- Carries the rotor of a small DC motor, the first pinion of a gearhead and an encoder magnet's holder.
- Datum: the rear face of the rear bearing, forward positive.
- Bearings: two 626 (6 mm bore, 6 mm wide) at 0 to 6 and 71.2 to 77.2 mm. A 25 N spring preloads them, and the shaft must hold both inner rings against it.
- Commutator: bore 5.98 mm, 8.2 to 18.2 mm.
- Plastic winding hub, formed directly on the shaft: 18.2 to 27.2 mm. It must not slip.
- Pinion: bore 4.00 mm, 86.6 to 93.6 mm.
- The next gear has a 3 mm pilot hole from 93.8 mm, 3.2 mm deep, and turns at a sixth of the speed.
- Magnet holder: bore 4.0 mm; it needs a stop at -2 mm and has 6.5 mm of bore behind that. Its M2.5 set screw clamps it to the shaft at -4.5 mm.
- Peak torque 0.14 N m, 8,000 rpm, both ways. 1,000 a year.

Everything on this shaft must run true at 8,000 rpm, so I keep one 6 mm diameter from bearing to bearing and grind it in one pass. Torque hardly matters: 0.14 N m on the 4.02 mm pinion seat is 11 MPa. Wear at the pilot does matter, hence 420 stainless, hardened to 52 HRC.

The diameter steps down towards both ends, so every part but the moulded hub goes on from its own end. In front are the pinion seat, 0.02 mm over the bore, and a 2.8 mm pilot, 2.5 mm long, with 0.2 mm of play. At the rear a 3.98 mm tail, 4.5 mm long, takes the magnet holder, which stops on the step.

Two 5.7 mm circlip grooves lie just outside the bearings and hold the inner rings against the preload. A 1.2 mm land remains behind the rear groove. A flat under the hub, 6 mm long and 0.4 mm deep, lets the plastic key itself to the shaft.

CAD program (CadQuery, mm):

```python
"""Motor shaft, built forward along z from its rear end, which lies 6.5 mm behind the brief's datum.

Names that end in _X are stations from the rear edge of the gear housing, forward positive; that edge lies 80.2 mm ahead of the datum.
"""

import cadquery as cq

EDGE = 0.3  # usual broken edge and lead-in
INPUT_WIDTH = 6
FLOAT = 0.05  # end play on each side of a planet
PILOT_D, PILOT_L = 2.8, 2.5  # the play lets a carrier centre itself in the mesh
WASHER_T = 0.5
PINION_L, PINION_BORE, PINION_PRESS = 7, 4, 0.02
MOTOR_BEARING_BORE, MOTOR_BEARING_WIDTH = 6, 6  # 626-2Z
MOTOR_CLIP_GROOVE, MOTOR_CLIP_SLOT = 5.7, 0.8  # DIN 471 6 x 0.7
ADAPTER_BAND = 5.5
ADAPTER_SPIGOT_L = 7
TUBE_L = 59
RIM_T = 0.8
MOTOR_FLANGE_T = 7
MOTOR_PILOT_L = 2.5
MAGNET_L = 36
MAGNET_STOP_L = 3.5
DISC_SEAT_L, DISC_GAP = 7, 1  # the winding's seat on the hub, and its distance from the magnet
DISC_FLANGE_T = 2
SHAFT_FLAT_L, SHAFT_FLAT_DEPTH = 6, 0.4  # keys the hub to the shaft
SHAFT_TAIL_D, SHAFT_TAIL_L, SHAFT_LAND = 3.98, 4.5, 1.2  # the land stands behind the rear circlip
CAP_FLANGE_T = 2.5
CAP_DEPTH = 10
CAP_WALL = 2
WAVE_H = 1
WASHER_X = ADAPTER_SPIGOT_L
PLANET_X = WASHER_X + WASHER_T + FLOAT
CARRIER_X = PLANET_X + INPUT_WIDTH + FLOAT
MOTOR_X = -ADAPTER_BAND
MOTOR_NOSE_X = MOTOR_X + MOTOR_PILOT_L
MAGNET_X = MOTOR_X - MOTOR_FLANGE_T - MAGNET_STOP_L
DISC_X = MAGNET_X - MAGNET_L - DISC_GAP
HUB_L = DISC_SEAT_L + DISC_FLANGE_T
CAP_X = MOTOR_X - TUBE_L + RIM_T + CAP_FLANGE_T
CAP_BACK = CAP_DEPTH + CAP_WALL
CAP_BOSS_TOP = CAP_BACK + WAVE_H + MOTOR_BEARING_WIDTH
ENCODER_HUB_Z = CAP_BOSS_TOP + MOTOR_CLIP_SLOT + SHAFT_LAND  # it stops on the shaft's shoulder
PINION_X = CARRIER_X - 4 * FLOAT - PINION_L
MOTOR_SHAFT_X = CAP_X - ENCODER_HUB_Z - SHAFT_TAIL_L  # its rear end
MOTOR_SHAFT_L = PINION_X + PINION_L + PILOT_L - MOTOR_SHAFT_X


def boss(d, start, end):
    """A cylinder on the z axis."""
    return cq.Workplane("XY", origin=(0, 0, start)).circle(d / 2).extrude(end - start)


def on_motor_shaft(x):
    """A station as a distance from the motor shaft's rear end."""
    return x - MOTOR_SHAFT_X


MOTOR_GROOVES = (on_motor_shaft(CAP_X - CAP_BOSS_TOP) - MOTOR_CLIP_SLOT, on_motor_shaft(MOTOR_NOSE_X))

d, seat = MOTOR_BEARING_BORE, PINION_BORE + PINION_PRESS
step = on_motor_shaft(PINION_X)
shaft = (
    boss(SHAFT_TAIL_D, 0, SHAFT_TAIL_L).faces("<Z").edges().chamfer(EDGE)
    .union(boss(d, SHAFT_TAIL_L, step).edges("%CIRCLE").chamfer(EDGE))
    .union(boss(seat, step, step + PINION_L).faces(">Z").edges().chamfer(EDGE))
    .union(boss(PILOT_D, step + PINION_L, MOTOR_SHAFT_L).faces(">Z").edges().chamfer(EDGE))
)
for start in MOTOR_GROOVES:
    groove = (
        cq.Workplane("XY", origin=(0, 0, start))
        .circle(d)
        .circle(MOTOR_CLIP_GROOVE / 2)
        .extrude(MOTOR_CLIP_SLOT)
    )
    shaft = shaft.cut(groove)
shaft = shaft.cut(
    cq.Workplane("XY", origin=(d / 2, 0, on_motor_shaft(DISC_X - HUB_L / 2)))
    .box(2 * SHAFT_FLAT_DEPTH, d, SHAFT_FLAT_L)
)

result = shaft
```
